This body carries a trim router up and down under a table. Datum: router axis and this body's underside; y rearward, mm.

- Router barrel Ø64 to 65, entering from below, its end stopped at z 20; collet free above.
- A separate front cap, 12 high from z 8, pulls the barrel rearward with M5 × 25 screws at x ±46, z 14, entering 13 past y 0.
- Posts Ø9.94 at (±35, ±31). Rear pair guide, through two 10 × 14 × 8 bushes each; front pair must not touch.
- Drive nut at (0, 41): Ø13.04 × 14, collar Ø15.5 below, lifting with 30 N. The screw's Ø11.94 head enters from above.
- M5 hand screw locks on the rear left post.
- At full height the table is at z 21.5. Bench opening 150 × 140.
- Dry, dusty, vibrating. 1,500 a year.

The barrel needs a long grip and the guides a long base, but only at the rear. So the rear half is a collar 21 mm tall and the front an 8 mm deck under the cap. It stays 0.5 mm below the table at full height.

It is milled from 6061 plate and anodised, with the bores masked. Router bore and bush seats are cut in one set-up to keep them parallel. The bore is 65.1 mm with a 1 mm lead-in, and ends at a 1 mm lip of 60 mm inside diameter that stops the barrel.

Bushes flush with top and bottom put their centres 13 mm apart and leave 5 mm between them, where the M5 lock screw reaches the post. The front posts pass through 10.5 mm holes.

The nut's 13 mm hole goes right through, so the screw's head can enter it. The cap's threads are 15 mm deep, 2 mm more than the screws reach. A lug of 10 mm radius surrounds the nut.

The model, in CadQuery:

```python
"""Carriage."""

import cadquery as cq

EDGE = 0.4  # edge break
TAP_DRILL = {4: 3.3, 5: 4.2, 10: 8.5}


def corners(x, y):
    return [(-x, -y), (x, -y), (-x, y), (x, y)]


SCREW_Y = 41
POST_X, POST_Y = 35, 31
POSTS = corners(POST_X, POST_Y)
LIFT_L, LIFT_W, LIFT_FLAT, LIFT_T = 112, 90, 80, 8
LUG_R, BLEND_R = 10, 5.5  # rear lug round the lift screw
BARREL_D = 65  # the standard barrel of a trim router
COLLAR_BORE, COLLAR_TOP, COLLAR_LEAD = BARREL_D + 0.1, 21, 1  # the collar is the carriage's tall rear half
LIP_D, LIP_T = 60, 1  # the router is pushed up against this lip
CAP_H = COLLAR_TOP - LIP_T - LIFT_T
CLAMP_D = 5
CLAMP_X = 46
CLAMP_TAP = 15
CLAMP_Z = LIFT_T + CAP_H / 2
GUIDE_D = 14
FRONT_BORE = 10.5
NUT_D = 13
LOCK_D = 5


def lift_outline(height):
    """The carriage's blank, extruded to height: two flats, two arcs and a lug."""
    x, y = LIFT_FLAT / 2, LIFT_W / 2
    lug = cq.Workplane("XY").center(0, SCREW_Y).circle(LUG_R).extrude(height)
    return (
        cq.Workplane("XY")
        .moveTo(x, -y)
        .threePointArc((LIFT_L / 2, 0), (x, y))
        .lineTo(-x, y)
        .threePointArc((-LIFT_L / 2, 0), (-x, -y))
        .close()
        .extrude(height)
        .union(lug)
        .edges("|Z")
        .edges(cq.selectors.BoxSelector((-LUG_R, y - 0.01, 0), (LUG_R, y + 0.01, height)))
        .fillet(BLEND_R)
    )


front = (
    cq.Workplane("XY")
    .box(2 * LIFT_L, LIFT_W, COLLAR_TOP, centered=(True, False, False))
    .translate((0, -LIFT_W, LIFT_T))
)
carriage = lift_outline(COLLAR_TOP).faces("<Z").edges().chamfer(EDGE).cut(front)

# from the top
carriage = (
    carriage.copyWorkplane(cq.Workplane("XY", origin=(0, 0, COLLAR_TOP)))
    .pushPoints([(0, 0)])
    .hole(LIP_D)
    .pushPoints(POSTS[:2])
    .hole(FRONT_BORE)
    .pushPoints(POSTS[2:])
    .cskHole(GUIDE_D, GUIDE_D + 2 * EDGE, 90)
    .pushPoints([(0, SCREW_Y)])
    .hole(NUT_D)
)

# from below
carriage = (
    carriage.copyWorkplane(cq.Workplane("YX"))
    .pushPoints([(0, 0)])
    .cskHole(COLLAR_BORE, COLLAR_BORE + 2 * COLLAR_LEAD, 90, COLLAR_TOP - LIP_T)
    .pushPoints([(y, x) for x, y in POSTS[2:]])
    .cskHole(GUIDE_D, GUIDE_D + 2 * EDGE, 90)
)

# clamp screws, from the collar's front face
clamps = [(-CLAMP_X, CLAMP_Z), (CLAMP_X, CLAMP_Z)]
carriage = (
    carriage.copyWorkplane(cq.Workplane("XZ"))
    .pushPoints(clamps)
    .hole(CLAMP_D, CLAMP_TAP)
    .pushPoints(clamps)
    .hole(TAP_DRILL[CLAMP_D], CLAMP_TAP + 3)
)

# lock screw, from the rear flat to the guide bore
carriage = (
    carriage.copyWorkplane(cq.Workplane("ZX", origin=(-POST_X, LIFT_W / 2, COLLAR_TOP / 2)))
    .pushPoints([(0, 0)])
    .hole(LOCK_D, LIFT_W / 2 - POST_Y)
)

result = carriage
```
